Repeated in a row, this 5.5 mm long cell makes a soft finger curl toward its pad by up to 22.5° at each joint when air at up to 200 kPa enters. From the cell's centre and the core's underside, its neighbours meet it 2.75 mm fore and aft: 13 mm wide, from z −2.2 to 10.6, joined only below z 3.6, with a 1 mm gap above that is shared half and half. A 1.3 mm feed at y −1.2, z 1.4 supplies the cell and another at y +1.2 must pass through sealed; sensor traces 0.5 mm square run through at y ±3.4 and ±5.1, z −1.1, and at y ±0.6 and ±1.75, z 11.4, in a back strip 5.5 mm wide that bridges the gap. The yearly need is 150.

The cell has to stretch at the back and hold its length at the floor. It is silicone in three grades: a Shore A 40 core, a softer pad below and the softest for the back strip. The whole finger is cast in one mould, the three silicones wet on wet. Two inks are written into them: one is washed out again and leaves the chambers, feeds and gaps, the other is the gel of the sensor traces and stays.

The chamber is 1.5 mm thick, 10.5 mm wide and 5.9 mm high. Its large faces look along the finger, behind 1.5 mm walls that swell into the gaps and push on the neighbours. At 200 kPa a face takes about 0.2 × 62 = 12 N, centred well above the floor, so the push bends the finger toward the pad.

A throat 1.3 mm wide drops from the chamber to the −y feed and keeps 1.1 mm of rubber to the other one. The gap's bottom is round, since the bending gathers there. The back strip is set half a cell forward, so it crosses the gap unbroken and the model divides it over the chamber's closed roof; in the cast finger it has no joint.

The model, in build123d:

```python
"""Finger base cell. A chamber on the base feed. The tip feed passes under it."""

from itertools import pairwise
from build123d import *

WIDTH = 13
PAD_T, CORE_T, SKIN_T, SKIN_W = 2.2, 10.6, 1.6, 5.5
CORE_EDGE, SKIN_EDGE, PAD_EDGE = 0.8, 0.5, 0.6
PITCH = 5.5
CHAMBER_T, CHAMBER_W, CHAMBER_Z0, CHAMBER_Z1, CHAMBER_R = 1.5, 10.5, 3.4, 9.3, 0.8
SLOT_W, SLOT_Z = 1, 3.6
FEED_D, FEED_Y, FEED_Z = 1.3, 1.2, 1.4  # base feed at -y, tip feed at +y
CROSSING_X = 0.4
REAR, FRONT = -PITCH / 2, PITCH / 2
TRACE = 0.5  # side of a gel trace
CURVE_Y = {"short": 0.6, "long": 1.75}
TOUCH_Y = {"short": 3.4, "long": 5.1}
CURVE_TERMINAL_Y, CURVE_TERMINAL_Z = {"short": 8.4, "long": 10.1}, 8
RISER_X, LONG_CROSS_Z, TOUCH_TERMINAL_Z = -1.5, 9.4, 1.6
MEANDER_Y, FINE_Y, FINE_STEP, FINE_X0, FINE_WAVES, WIDE_WAVES = 0.8, 4.1, 1.05, 0.4, 5, 2
CURVE_TURN_X, TOUCH_TURN_X = {"short": 1.5, "long": 3}, -1.2
SKIN_Z, PAD_Z = CORE_T + SKIN_T / 2, -PAD_T / 2
FEEDS = {"base": -FEED_Y, "tip": FEED_Y}
LOW = (Align.CENTER, Align.CENTER, Align.MIN)
STANDING = (Align.CENTER, Align.MIN)


def body_section():
    """Core and pad."""
    with BuildSketch() as s:
        with Locations((0, -PAD_T)):
            Rectangle(WIDTH, PAD_T + CORE_T, align=STANDING)
        fillet(s.vertices().group_by(Axis.Y)[-1], CORE_EDGE)
        fillet(s.vertices().group_by(Axis.Y)[0], PAD_EDGE)
    return s.sketch


def skin_section():
    with BuildSketch() as s:
        with Locations((0, CORE_T)):
            Rectangle(SKIN_W, SKIN_T, align=STANDING)
        fillet(s.vertices().group_by(Axis.Y)[-1], SKIN_EDGE)
    return s.sketch


def chamber_section(feed):
    """A chamber with the throat that opens it to one of the two feeds."""
    with BuildSketch() as s:
        with Locations((0, (CHAMBER_Z0 + CHAMBER_Z1) / 2)):
            RectangleRounded(CHAMBER_W, CHAMBER_Z1 - CHAMBER_Z0, CHAMBER_R)
        with Locations((feed, FEED_Z)):
            Rectangle(FEED_D, CHAMBER_Z0, align=STANDING)
    return s.sketch


def slot_section():
    """The slot between two chambers, up to the skin."""
    with BuildSketch() as s:
        with Locations((0, SLOT_Z + SLOT_W / 2)):
            Circle(SLOT_W / 2)
            Rectangle(SLOT_W, CORE_T - SLOT_Z - SLOT_W / 2, align=STANDING)
    return s.sketch


def square_wave(x0, step, levels):
    """Crossings one step apart, from each level to the next."""
    return [(x0 + k * step, y) for k, pair in enumerate(pairwise(levels)) for y in pair]


def in_skin(reach, turns=False):
    y, x = CURVE_Y[reach], CURVE_TURN_X[reach] if turns else PITCH
    return [(0, y, SKIN_Z), (x, y, SKIN_Z), *([(x, 0, SKIN_Z)] if turns else [])]


def in_pad(reach, corners=(), turns=False):
    y = TOUCH_Y[reach]
    return [(u, v, PAD_Z) for u, v in [(REAR, y), *corners, *([] if turns else [(FRONT, y)])]]


def from_terminal(riser, x):
    """Across the root through the corners (y, z), then along the finger to x."""
    return [*((RISER_X, y, z) for y, z in riser), (x, *riser[-1])]


def up_to_skin(reach):
    """It rises at the shoulder, clear of the skin's round end."""
    return [*from_terminal(CURVE_RISERS[reach], 0), *((x, CURVE_Y[reach], SKIN_Z) for x in (0, 2 * PITCH))]


WIDE_STEP = PITCH / WIDE_WAVES / 2
WIDE_MEANDER = square_wave(REAR + WIDE_STEP / 2, WIDE_STEP, [TOUCH_Y["short"], *[MEANDER_Y, TOUCH_Y["short"]] * WIDE_WAVES])
FINE_MEANDER = square_wave(FINE_X0, FINE_STEP, [TOUCH_Y["long"], *[MEANDER_Y, FINE_Y] * FINE_WAVES, 0])
CURVE_RISERS = {
    "short": [(CURVE_TERMINAL_Y["short"], CURVE_TERMINAL_Z), (CURVE_Y["short"], CURVE_TERMINAL_Z)],
    "long": [(CURVE_TERMINAL_Y["long"], CURVE_TERMINAL_Z), (CURVE_TERMINAL_Y["long"], LONG_CROSS_Z), (CURVE_Y["long"], LONG_CROSS_Z)]}
TRACES = {
    "root": {("curvature", k): up_to_skin(k) for k in CURVE_Y}
    | {("contact", k): from_terminal([(y, TOUCH_TERMINAL_Z), (y, PAD_Z)], PITCH + FRONT) for k, y in TOUCH_Y.items()},
    "base cell": {("curvature", k): in_skin(k) for k in CURVE_Y} | {("contact", k): in_pad(k) for k in TOUCH_Y},
    "last base cell": {("curvature", k): in_skin(k, turns=k == "short") for k in CURVE_Y} | {("contact", k): in_pad(k) for k in TOUCH_Y},
    "tip cell": {("curvature", "long"): in_skin("long"), ("contact", "short"): in_pad("short", WIDE_MEANDER), ("contact", "long"): in_pad("long")},
    "end": {("curvature", "long"): in_skin("long", turns=True), ("contact", "long"): in_pad("long", FINE_MEANDER, turns=True),
            ("contact", "short"): in_pad("short", [(TOUCH_TURN_X, TOUCH_Y["short"]), (TOUCH_TURN_X, 0)], turns=True)}}
AIRWAYS = {
    "root": (PITCH, "base", {k: (CROSSING_X, PITCH + FRONT) for k in FEEDS}, [PITCH + FRONT]),
    "base cell": (0, "base", {k: (REAR, FRONT) for k in FEEDS}, [REAR, FRONT]),
    "last base cell": (0, "base", {"base": (REAR, 0), "tip": (REAR, FRONT)}, [REAR, FRONT]),
    "tip cell": (0, "tip", {"tip": (REAR, FRONT)}, [REAR, FRONT]),
    "end": (0, "tip", {"tip": (REAR, 0)}, [REAR])}


def ducts(paths, width):
    """Square ducts along paths, and their mirror images."""
    with BuildPart() as p:
        for path in paths:
            for a, b in pairwise(map(Vector, path)):
                with Locations((a + b) / 2):
                    Box(*(abs(run) + width for run in b - a))
        mirror(about=Plane.XZ)
    return p.part


def hollows(kind):
    """What the two inks keep free in a link: chamber, feeds, slots and gel traces."""
    chamber_x, network, feeds, slots = AIRWAYS[kind]
    with BuildPart() as p:
        extrude(Plane.YZ.offset(chamber_x) * chamber_section(FEEDS[network]), CHAMBER_T / 2, both=True)
        for name, (start, end) in feeds.items():
            with Locations(Plane.YZ.offset(start)), Locations((FEEDS[name], FEED_Z)):
                Cylinder(FEED_D / 2, end - start, align=LOW)
        for x in slots:
            extrude(Pos(x, 0, 0) * (Plane.XZ * slot_section()), WIDTH, both=True)
        add(ducts(TRACES[kind].values(), TRACE))
    return p.part


hollow = True
kind = "base cell"
hollow = hollow

with BuildPart() as p:
    extrude(Plane.YZ.offset(REAR) * body_section(), PITCH)
    extrude(Plane.YZ * skin_section(), PITCH)
    if hollow:
        add(hollows(kind), mode=Mode.SUBTRACT)

result = p.part
```
